This panel closes the underside of a desktop robot's base, and toy-brick pins can hold the robot down through it. Measure from the robot's vertical axis, z up from the table, x forward.

It drops into a recess 2 mm deep, 103.6 x 93.2 mm with corners of 6 mm radius, centred at x = 5.8. The base offers four bosses, 5.6 mm across, for 2.9 mm thread-forming screws; they end high inside at z = 70, at (−21, ±29) and (3, ±35.5). M4 table screws pass at (−38.6, ±41) and (51.4, ±41). A circuit board's lower edge hangs at z = 7.

A 1.2 mm steel plate comes down between x = 40.3 and 41.5, ends at z = 5, spans y = ±23, and must not move when someone presses keys with about 10 N.

Pins are 4.8 mm on an 8 mm grid, and their lip catches 7 mm in. Together they hold 0.7 N m of tipping. We need 3,000 a year.

One ABS moulding does all of it: a 2 mm plate with towers, tubes and ribs that draw straight up, and wells cored from below.

The base's bosses end at z = 70, so four hollow towers rise to them. Each has 2 mm of plastic under the screw head and a 1.5 mm cup on top that finds its boss as the panel goes in.

Eight pin holes lie on the grid, as far out as x = ±32 and y = ±32. For tipping over the back edge the front row works on an 80 mm lever, so its three pins see only about 3 N each. Every bore narrows to 4.8 mm and opens out again at 7 mm, where the pin's lip catches. A ring of 1.2 mm ribs ties holes and towers together; it stops at z = 6, 1 mm under the board.

Two slotted ribs at y = ±17 hold the steel plate with 0.2 mm a side, and a 45° lead-in guides it.

The part in CadQuery (millimetres):

```python
"""Bottom cover."""

from math import atan2, hypot, radians, tan
import cadquery as cq

WALL = 2
RIB = 1.2
FINE = 0.6  # ribs, bosses and pockets
PLAY = 0.1  # a side, between mouldings and what they locate
ST3_CLEAR, ST3_BOSS = 3.3, 5.6
TUBE_WALL = 1.1
SCREW_FLOOR = 2  # plastic under a head
FOOT_BACK = -48
FOOT_FRONT = 59.6
FOOT_W = 97.2
FOOT_CORNER = 8
FOOT_HOLES = [(x, y) for x in (-38.6, 51.4) for y in (-41, 41)]
FOOT_HOLE_D = 4.3
DISPLAY_T = 17
DISPLAY_X = 58.5
BOARD_Z = (7, 64)
COLUMNS = [(-21, -29), (-21, 29), (3, -35.5), (3, 35.5)]
COLUMN_Z, COLUMN_WELL, COLUMN_CUP = 70, 8, 1.5
BOTTOM_T = 2
BRICK_D, BRICK_SINK_D, BRICK_SINK, BRICK_PITCH = 4.8, 6.2, 0.8, 8  # toy-brick (Technic) pin holes
BRICK_LEDGE = 7  # the depth at which the bore opens out again, for the pin's lip to catch
BRACKET_T = 1.2
BRACKET_FOOT_Z = 5


def lean(height, draft=FINE):
    return abs(height) * tan(radians(draft))


def pins(d, z0, z1, points, draft=FINE):
    """Round bosses or holes that are d across at z0 and widen toward z1 by the draft."""
    h = abs(z1 - z0)
    way = cq.Vector(0, 0, 1 if z1 > z0 else -1)
    cone = cq.Solid.makeCone(d / 2, d / 2 + lean(h, draft), h, cq.Vector(0, 0, z0), way)
    return cq.Workplane("XY").pushPoints(points).eachpoint(lambda loc: cone.moved(loc))


def web(a, b, width, tip, root):
    """A rib from a to b that has this width at its tip and widens toward its root."""
    dx, dy = b[0] - a[0], b[1] - a[1]
    middle = ((a[0] + b[0]) / 2, (a[1] + b[1]) / 2, root)
    return (
        cq.Workplane(cq.Plane(middle, (dx, dy, 0), (0, 0, 1)))
        .rect(hypot(dx, dy), width + 2 * lean(tip - root))
        .extrude(tip - root, taper=FINE)
    )


BRACKET_X = DISPLAY_X - DISPLAY_T
BRICK_HOLES = [(BRICK_PITCH * i, BRICK_PITCH * j * s) for s in (1, -1) for i, j in ((-4, 2), (-1, 4), (4, 2))] + [(BRICK_PITCH * i, 0) for i in (-4, 4)]

brick_top, rib_top = BRICK_LEDGE + BRICK_SINK, BOARD_Z[0] - 1
ring = sorted(BRICK_HOLES + COLUMNS, key=lambda at: atan2(at[1], at[0]))

inset = WALL + 3 * PLAY
bottom = (
    cq.Workplane("XY", origin=((FOOT_BACK + FOOT_FRONT) / 2, 0, 0))
    .box(FOOT_FRONT - FOOT_BACK - 2 * inset, FOOT_W - 2 * inset, BOTTOM_T, centered=(True, True, False))
    .edges("|Z")
    .fillet(FOOT_CORNER - inset)
)
bottom = bottom.union(pins(COLUMN_WELL + 2 * RIB + 0.2, COLUMN_Z + COLUMN_CUP, BOTTOM_T, COLUMNS))
bottom = bottom.union(pins(BRICK_SINK_D + 2 * TUBE_WALL, brick_top, BOTTOM_T, BRICK_HOLES))
for a, b in zip(ring, ring[1:] + ring[:1]):
    bottom = bottom.union(web(a, b, RIB, rib_top, BOTTOM_T))  # takes the pins' pull to the towers

# Forks with a lead-in for the bracket's foot, which take the push on the keys
fork_top = BRACKET_FOOT_Z + 3.5
fork_lean = lean(fork_top - BOTTOM_T)
forks = (
    cq.Workplane("XY", origin=(0, 0, BOTTOM_T))
    .pushPoints([(BRACKET_X - 2, y) for y in (-17, 17)])
    .rect(10 + 2 * fork_lean, 1.4 + 2 * fork_lean)
    .extrude(fork_top - BOTTOM_T, taper=FINE)
)
x0, x1 = BRACKET_X - BRACKET_T - 2 * PLAY, BRACKET_X + 2 * PLAY
foot = (
    cq.Workplane("XZ")
    .polyline([
        (x0, BRACKET_FOOT_Z - 0.5),
        (x1, BRACKET_FOOT_Z - 0.5),
        (x1, BRACKET_FOOT_Z + 2),
        (x1 + 1.5, fork_top),
        (x0 - 1.5, fork_top),
        (x0, BRACKET_FOOT_Z + 2),
    ])
    .close()
    .extrude(20, both=True)
)
bottom = bottom.union(forks).cut(foot)

# The towers' wells, and the cups that find the base's bosses
bottom = bottom.cut(pins(COLUMN_WELL, COLUMN_Z - SCREW_FLOOR, 0, COLUMNS))
bottom = bottom.cut(cq.Workplane("XY").pushPoints(COLUMNS).circle((ST3_CLEAR + 0.2) / 2).extrude(COLUMN_Z))
bottom = bottom.cut(pins(ST3_BOSS + 4 * PLAY, COLUMN_Z, COLUMN_Z + COLUMN_CUP, COLUMNS, 30))

# Technic pins' bores, with the recess for the collar at the face
bottom = bottom.cut(pins(BRICK_D, BRICK_LEDGE, 0, BRICK_HOLES))
bottom = bottom.cut(pins(BRICK_SINK_D, BRICK_SINK, 0, BRICK_HOLES))
bottom = bottom.cut(pins(BRICK_SINK_D, BRICK_LEDGE, brick_top + 1, BRICK_HOLES))

bottom = bottom.cut(cq.Workplane("XY").pushPoints(FOOT_HOLES).circle((FOOT_HOLE_D + 0.4) / 2).extrude(BOTTOM_T))

result = bottom
```
